- Sits over a medicine drawer and catches what runs or crumbles down from a robot arm's turntable: a spilled cup, gear grit.
- Datum: the turntable's axis, on the underside of the plate that carries it. Depths run downward.
- That plate has M4 threads at (-59.5, -22) and (125.5, 22), reached only from below.
- Over the pan turn gears of Ø72 at (0, 0) and (70, 0), and one of Ø20 at (70, -44), undersides 54.5 down. A cable bore lies on the axis.
- Cables sag to 99.5 down. The drawer's edge passes 125 down.
- A drain hose, Ø9 outside and Ø7 inside, comes from the +y side at x = 102.
- Spills hold disinfectant and syrup.
- 50 a year.

A tray with posts, a sloping floor and a hose spigot is awkward to fold and seal. Sintered in PA12 it is one piece without seams, and paint closes the pores.

The pan lies from 102 to 118 down, 2.5 under the cables and 7 over the drawer. Inside it measures 172 × 100, which reaches past all three gears. At the small gear the margin is only 2, since grit falls straight there. It holds 172 × 100 × 12.5 mm, about 215 ml, several cups' worth.

The floor falls 3 mm toward +y, where the spigot leaves at its lowest edge, Ø8 outside with a Ø4.5 bore. A spigot of Ø7 would only equal the hose's own inside, and nothing would grip the hose: it could leak or slip off. Ø8 stretches the hose by 1.

Two posts, 13 square, stand at opposite ends beside the gears and reach up to the plate. They are hollow, Ø9, with a 3 mm top. The screws go up inside them, so a short M4 screw holds right at the plate and a long driver reaches it.

The model, in CadQuery:

```python
"""Drip pan. Hangs from the arm plate by two hollow posts; its floor falls to a spout for the drain hose.

x and y run from the turntable's axis; z is the height over the ground, and the plate's underside is at z = 714.
"""

import cadquery as cq

DECK_Z = 750
DECK_T = 6
PAD_T = 3
SUBDECK_T = 2
REBATE_TOP = DECK_T + PAD_T + SUBDECK_T
SUBDECK_Z = DECK_Z - REBATE_TOP
PROFILE = 20
J1_X = -157
ARM_PLATE_T = 5
ARM_PLATE_Z = SUBDECK_Z - PROFILE - ARM_PLATE_T
PAN_X, PAN_Y, PAN_Z, PAN_T, PAN_FALL = (-55, 121), (-58, 46), (596, 612), 2, 3  # a pan under bore and gears keeps spills and grit out of the drawers
PAN_POSTS = [(-59.5, -22), (125.5, 22)]
PAN_POST = 13
SPOUT = (8, 4.5, 14)  # outside, bore and length; it stretches the hose, which is 7 inside
DRAIN_X = -55
CLEARANCE = {2: 2.4, 2.5: 2.9, 3: 3.4, 4: 4.5, 5: 5.5, 6: 6.6, 10: 10.5}

SPOUT_Z = PAN_Z[0] + PAN_T + SPOUT[1] / 2

(low, high), near, inside = PAN_Z, PAN_Y[0] + PAN_T, PAN_Y[1] - PAN_T
spout = (DRAIN_X - J1_X, inside, SPOUT_Z)

pan = cq.Workplane("XY", origin=(PAN_X[0], PAN_Y[0], low)).box(
    PAN_X[1] - PAN_X[0], PAN_Y[1] - PAN_Y[0], high - low, centered=False
)
posts = (
    cq.Workplane("XY", origin=(0, 0, low))
    .pushPoints(PAN_POSTS)
    .rect(PAN_POST, PAN_POST)
    .extrude(ARM_PLATE_Z - low)
)
spout_tube = cq.Workplane("XZ", origin=spout).circle(SPOUT[0] / 2).extrude(-(PAN_T + SPOUT[2]))

cavity = (
    cq.Workplane("YZ", origin=(PAN_X[0] + PAN_T, 0, 0))
    .polyline([(near, low + PAN_T + PAN_FALL), (inside, low + PAN_T), (inside, high), (near, high)])
    .close()
    .extrude(PAN_X[1] - PAN_X[0] - 2 * PAN_T)
)
spout_bore = (
    cq.Workplane("XZ", origin=(spout[0], inside - 4, SPOUT_Z))
    .circle(SPOUT[1] / 2)
    .extrude(-(4 + PAN_T + SPOUT[2]))
)
post_bores = (
    cq.Workplane("XY", origin=(0, 0, low))
    .pushPoints(PAN_POSTS)
    .circle((PAN_POST - 2 * PAN_T) / 2)
    .extrude(ARM_PLATE_Z - 3 - low)
)
screw_holes = (
    cq.Workplane("XY", origin=(0, 0, ARM_PLATE_Z))
    .pushPoints(PAN_POSTS)
    .circle(CLEARANCE[4] / 2)
    .extrude(-3)
)

result = (
    pan.union(posts)
    .union(spout_tube)
    .cut(cavity)
    .cut(spout_bore)
    .cut(post_bores)
    .cut(screw_holes)
)
```
